Four feet carry a 16.8 kg transformer on a cabinet's mounting plate, one at each end of its front and rear faces. Please design one foot to serve all four places.

Heights are from the plate, distances outward from the core's face. Two M6 studs clamp the foot to the core at 17.5 and 133.5 mm height, under 18 mm washers. Sleeves of 8.8 mm diameter on the studs locate it. The core's underside must sit 3 mm above the plate. Directly below the studs, the plate has an M6 hole 24 mm out. The stud ends reach 14.7 mm out, and a 14.5 mm socket must pass them.

A plastic rail passes 11.8 mm to one side of the stud line. Nothing may reach more than 44 mm out. The core also earths the foot, through bare steel round the upper stud.

As the feet never sit quite level, allow half the weight on one: 16.8 × 9.81 / 2 = 82 N at the screw. Yearly need is 20,000, with no tool above €40,000.

One symmetrical angle fits all four corners, so a single progressive die makes the 20,000 a year. I stamp and bend it from 2.5 mm DC01 steel, which also conducts the earth connection.

With 82 N at the screw, the bend sees 82 × 22.75 / (22 × 2.5² / 6) = 81 MPa, under the steel's yield of about 140 MPa. In 1.5 mm sheet it would be about 230 MPa.

The upright is 22 mm wide. That supports the whole 18 mm washer and passes the rail with 0.8 mm to spare. Its 9 mm holes fit closely over the 8.8 mm sleeves, which set the foot's height. The lower hole's edge is 8 mm above the bend, so bending does not distort it.

The foot reaches 34 mm out. Its 7 × 18 mm slot lets an M6 screw sit from 15 to 26 mm out, which covers the plate's hole at 24 mm. There the socket clears the stud end by 24 − 7.25 − 14.7 = 2 mm.

The part in FreeCAD (millimetres):

```python
"""Bracket."""

import math

import FreeCAD as App
import Part
from FreeCAD import Vector

CORE_W = 174
CORE_Z = 3
LIMB = CORE_W / 6
WINDOW_H = CORE_W / 2
CORE_HOLE = 9
SEAM_Z = CORE_Z + LIMB
CORE_TOP = SEAM_Z + WINDOW_H + LIMB
BOLT_ZS = (CORE_Z + LIMB / 2, CORE_TOP - LIMB / 2)
BRACKET_W, BRACKET_H, BRACKET_T, BRACKET_R = 22, 146, 2.5, 2.5
FOOT_L, FOOT_SLOT_L, FOOT_SLOT_W, FOOT_SLOT_Y = 34, 18, 7, 20.5


def bent_section(x, height, length, thickness, radius):
    """The edge of a strip bent to an angle; the radius is that of the inside of the bend."""
    outer = radius + thickness
    outer_mid = outer - outer * math.sqrt(0.5)
    inner_mid = outer - radius * math.sqrt(0.5)
    foot = Part.makePolygon([
        Vector(x, outer, 0),
        Vector(x, length, 0),
        Vector(x, length, thickness),
        Vector(x, outer, thickness),
    ])
    inner_bend = Part.Arc(
        Vector(x, outer, thickness),
        Vector(x, inner_mid, inner_mid),
        Vector(x, thickness, outer),
    ).toShape()
    upright = Part.makePolygon([
        Vector(x, thickness, outer),
        Vector(x, thickness, height),
        Vector(x, 0, height),
        Vector(x, 0, outer),
    ])
    outer_bend = Part.Arc(
        Vector(x, 0, outer),
        Vector(x, outer_mid, outer_mid),
        Vector(x, outer, 0),
    ).toShape()
    return Part.Face(Part.Wire(foot.Edges + [inner_bend] + upright.Edges + [outer_bend]))


section = bent_section(-BRACKET_W / 2, BRACKET_H, FOOT_L, BRACKET_T, BRACKET_R)
bracket = section.extrude(Vector(BRACKET_W, 0, 0))

for z in BOLT_ZS:
    bracket = bracket.cut(
        Part.makeCylinder(CORE_HOLE / 2, BRACKET_T + 2, Vector(0, -1, z), Vector(0, 1, 0))
    )

slot_r = FOOT_SLOT_W / 2
slot_start = FOOT_SLOT_Y - FOOT_SLOT_L / 2 + slot_r
slot_end = FOOT_SLOT_Y + FOOT_SLOT_L / 2 - slot_r
slot = Part.makeBox(
    FOOT_SLOT_W, slot_end - slot_start, BRACKET_T + 2, Vector(-slot_r, slot_start, -1)
).multiFuse([
    Part.makeCylinder(slot_r, BRACKET_T + 2, Vector(0, y, -1)) for y in (slot_start, slot_end)
]).removeSplitter()
bracket = bracket.cut(slot)

result = bracket.removeSplitter()
Part.show(result)
```
